Design the hollow motor shaft of a robot elbow. All heights are from the joint's parting plane; a wall lies at 3.0 and a circuit board at 79.0.

- Through the middle: a 14 mm cable tube, turning slowly.
- 3 to 7: lip seal for 18 mm.
- 7.8 to 13: the gear's wave generator, bore 19 with flats 18.3 apart, held from below by a 0.5 mm retaining ring for an 18 mm shaft.
- 22.5 to 26.5: lip seal for 20 mm.
- 27.5 to 34.5 and 56 to 63: bearings 6804, pushed on from the ends.
- 36 to 51: bonded rotor, bore 26, from the board's end.
- 65.5 to 70.4: clutch plates, bore 18.1 with flats 17.1 apart, under an 18 x 1.2 circlip.
- Above: encoder disc, bore 18, with a set screw, level with the shaft's end at 77.7.

Torque 0.42 N m at 3,030 rpm; grease at the gear. One per arm, 2,500 a year.

Torque hardly matters here. The thinnest wall is 1.0 mm, under the circlip's groove, and 0.42 N m gives it about 1 MPa of shear. The neighbours' bores set the sizes, and the 15 mm bore leaves 0.5 mm round the cable tube.

Diameters rise from both ends to the rotor's seat, so everything slides on from its own side: 18, 19 and 20 mm, then a collar of 28.4 that the rotor stops against. Behind its 26 mm seat the shaft steps down again to 20 and 18. Shoulders of 21.8 mm locate both bearings. The journals are 0.006 mm oversize for a light press.

One pair of flats drives the wave generator; another, 17 mm across, turns the clutch plates and takes the encoder's set screw.

The 20 mm seal rubs at 3.2 m/s, so both seal lands are induction hardened to 56 HRC and ground. C45 allows that and turns well from bar.

The model, in CadQuery:

```python
"""Elbow motor shaft."""

import math
import cadquery as cq

PLAY = 0.04
LEAD_IN = 0.4
CENTRING = 0.01  # wave generator on its shaft, on the diameter
BEARING_FIT = 0.006
SHAFT_END_GAP, CAM_FLAT, FLAT_PLAY, ROTOR_OVERHANG = 0.8, 0.35, 0.02, 0.5
CAM_RING_T = 0.5
CAM_RING_GROOVE = 0.35
STAR_T = 1.4
CLUTCH_PLATE_T = 0.5
LINING_T = 0.5
CLUTCH_FLAT = 0.5
WAVE_H = 1
CIRCLIP = (1.2, 17)  # DIN 471: thickness, groove
BOARD_RISE = 13.5
ENCODER_GAP = 1.3

# The elbow's sizes
spline_h, race_h, brim_t = 6, 13, 2
stack_h, winding_h, rotor_bore, deck = 14, 4, 26, 56
shaft_d, shaft_bore, bearing_w, seal_w, clutch_d = 20, 15, 7, 4, 18

# The heights that follow from them. Z runs from the output's parting plane to the lid
flange_top = 7
seal_floor = flange_top - seal_w
cam_low = flange_top + SHAFT_END_GAP
spline_top = flange_top + spline_h
race_low = spline_top + 0.5
brim_low = race_low + race_h
cover_low = brim_low + brim_t
front_bearing = cover_low - 1
stack_top = deck - 1.5 - winding_h
stack_low = stack_top - stack_h
hub_top = deck + bearing_w + 2.5
star_low = hub_top + CLUTCH_PLATE_T + LINING_T
wave_low = star_low + STAR_T + LINING_T + CLUTCH_PLATE_T
clutch_top = wave_low + WAVE_H + CLUTCH_PLATE_T
board_low = hub_top + BOARD_RISE
shaft_top = board_low - ENCODER_GAP


def chamfered(corners):
    """An outline from corners (r, z); a third number chamfers that corner."""
    points = []
    for before, (r, z, *size), after in zip([corners[-1], *corners], corners, [*corners[1:], corners[0]]):
        for other in (before, after) if size else ():
            share = size[0] / math.dist((r, z), other[:2])
            points.append((r + (other[0] - r) * share, z + (other[1] - z) * share))
        if not size:
            points.append((r, z))
    return points


def cam_bore():
    """Only just over the nose, so that the retaining ring there overlaps the cam by 0.55 a side."""
    return clutch_d + 1


def motor_shaft_outline():
    """From the output: the nose for the inner seal, the wave generator's seat, a journal, the rotor's seat, a journal, the clutch's seat."""
    bore, nose, journal = shaft_bore / 2, clutch_d / 2, (shaft_d + BEARING_FIT) / 2
    cam, seat = (cam_bore() - CENTRING) / 2, (rotor_bore - PLAY) / 2
    low, abut = seal_floor + SHAFT_END_GAP, front_bearing + bearing_w
    shoulder, rotor_low = shaft_d / 2 + 0.9, stack_low - ROTOR_OVERHANG
    return [
        (bore, low, 0.2), (nose, low, LEAD_IN), (nose, cam_low),
        (cam, cam_low, 0.2), (cam, spline_top),
        (journal, spline_top, 0.2), (journal, abut),
        (shoulder, abut), (shoulder, rotor_low - 1),
        (seat + 1.2, rotor_low - 1), (seat + 1.2, rotor_low),
        (seat, rotor_low), (seat, stack_top + 2),
        (shoulder, stack_top + 3), (shoulder, deck),
        (journal, deck), (journal, hub_top, 0.2),
        (nose - PLAY / 2, hub_top), (nose - PLAY / 2, shaft_top, 0.3), (bore, shaft_top, 0.2),
    ]


def cam_groove():
    """Diameter, width and lower flank of the groove for the wave generator's retaining ring."""
    return clutch_d - 2 * CAM_RING_GROOVE, CAM_RING_T + 0.05, cam_low - CAM_RING_T - 0.05


def clip_groove():
    """Diameter, width and lower flank of the DIN 471 groove."""
    thickness, groove = CIRCLIP
    return groove, thickness + 0.1, clutch_top - 0.1


def flats(distance, low, height):
    """Cutter for two opposite flats at a distance from the axis."""
    return (
        cq.Workplane("XY", origin=(0, 0, low))
        .pushPoints([(distance + 1, 0), (-distance - 1, 0)])
        .rect(2, shaft_d)
        .extrude(height)
    )


cam_flat = (cam_bore() - FLAT_PLAY) / 2 - CAM_FLAT
clutch_flat = clutch_d / 2 - CLUTCH_FLAT

part = (
    cq.Workplane("XZ")
    .polyline(chamfered(motor_shaft_outline()))
    .close()
    .revolve(360, (0, 0, 0), (0, 1, 0))
)
for groove, width, low in (cam_groove(), clip_groove()):
    part = part.cut(
        cq.Workplane("XY", origin=(0, 0, low)).circle(shaft_d / 2).circle(groove / 2).extrude(width)
    )
part = part.cut(flats(cam_flat, 0, spline_top))  # two flats drive the wave generator
part = part.cut(flats(clutch_flat, hub_top, BOARD_RISE))  # two more the clutch's plates and the encoder's set screw

result = part
```
